- Supports the seam between two sheet panels on the roof of an underwater vehicle, and holds the screws of one of them.
- It spans between two steel blocks whose facing sides are 483 mm apart. Its top lies level with theirs.
- The seam runs along its middle. The screwed panel has M4 screws 9 mm from the seam, at mid-span and 125 mm to each side.
- There are two such seams, with the screwed panel on opposite sides. One panel leaves out its middle screw.
- Load: the panels, and a hand's push of 100 N at mid-span. The vehicle is also lifted by the two blocks: the sling's legs lean inward, and press the bar endwise with up to 860 N.
- Fresh water; welded in place.
- 120 a year.

Only thin panels rest here, so a flat bar is enough: 30 × 3 mm in S355, which welds to the blocks at both ends. The width gives each panel 15 mm to lie on and leaves 6 mm from the screws' centres to the bar's edge.

A push of 100 N on a bar built in at both ends makes 100 × 483 / 8 = 6 N m. At the middle screw hole the section is 26 × 3 mm, and the stress is 155 MPa. In a lift the bar is a strut between the blocks. With I = 30 × 3³ / 12 = 67.5 mm⁴ and both ends built in, it buckles at 4π² × 210 000 × 67.5 / 483² = 2400 N, well above the sling's 860 N.

The M4 threads are cut straight into the bar. At 0.7 mm pitch, 3 mm holds four turns, enough for a panel screw, and it saves a loose nut that nobody could reach under the roof. They are drilled and tapped once the bar is welded in, so that they meet the panels. All three are on one side of the middle. Turned end for end, the same bar serves the other seam, and one middle thread stays spare.

CAD program (build123d, mm):

```python
"""Roof bearer."""

from collections import namedtuple
from functools import cache
from build123d import *

SEAM_SCREW = 9  # from a seam to the screws beside it
END_SCREW_X = (-250, -125, 0, 125, 250)
ROOF_SCREW_X = 252
HOOD_SCREW_X = (-ROOF_SCREW_X, *END_SCREW_X[1:-1], ROOF_SCREW_X)  # along each hood's seam with the roof
RIVET_NUT_HEAD = 7
TUBE = 30
CAP_W = 21
BEARER_T = 3
PITCH = {3: 0.5, 4: 0.7, 5: 0.8, 6: 1, 8: 1.25, 10: 1.5, 12: 1.75, 16: 1.5, 20: 1.5, 25: 1.5, 32: 1.5}
DOWN = (0, 0, -1)
ON_BASE = (Align.CENTER, Align.CENTER, Align.MIN)
Drilled = namedtuple("Drilled", "at along d depth kind")  # kind: clear, reamed, sunk (for a rivet nut), tapped (through) or blind (tapped)


def drill(holes):
    """Sinks holes into the part being built; a blind thread has three pitches of core hole and the drill's point under it."""
    for hole in holes:
        with Locations(Plane(hole.at, z_dir=hole.along)):
            Cylinder(hole.d / 2, hole.depth, align=ON_BASE, mode=Mode.SUBTRACT)
            if hole.kind == "sunk":
                Cone(RIVET_NUT_HEAD / 2, 0, RIVET_NUT_HEAD / 2, align=ON_BASE, mode=Mode.SUBTRACT)
            if hole.kind == "blind":
                core, deep = (hole.d - PITCH[hole.d]) / 2, hole.depth + 3 * PITCH[hole.d]
                Cylinder(core, deep, align=ON_BASE, mode=Mode.SUBTRACT)
                with Locations((0, 0, deep)):
                    Cone(core, 0, 0.6 * core, align=ON_BASE, mode=Mode.SUBTRACT)


BEARER_L = 2 * ROOF_SCREW_X - CAP_W
BEARER_HOLES = [Drilled((x, -SEAM_SCREW, BEARER_T / 2), DOWN, 4, BEARER_T, "tapped") for x in HOOD_SCREW_X[1:-1]]


@cache
def make_roof_bearer():
    with BuildPart() as bearer:
        Box(BEARER_L, TUBE, BEARER_T)
        drill(BEARER_HOLES)
    return bearer.part


result = make_roof_bearer()
```
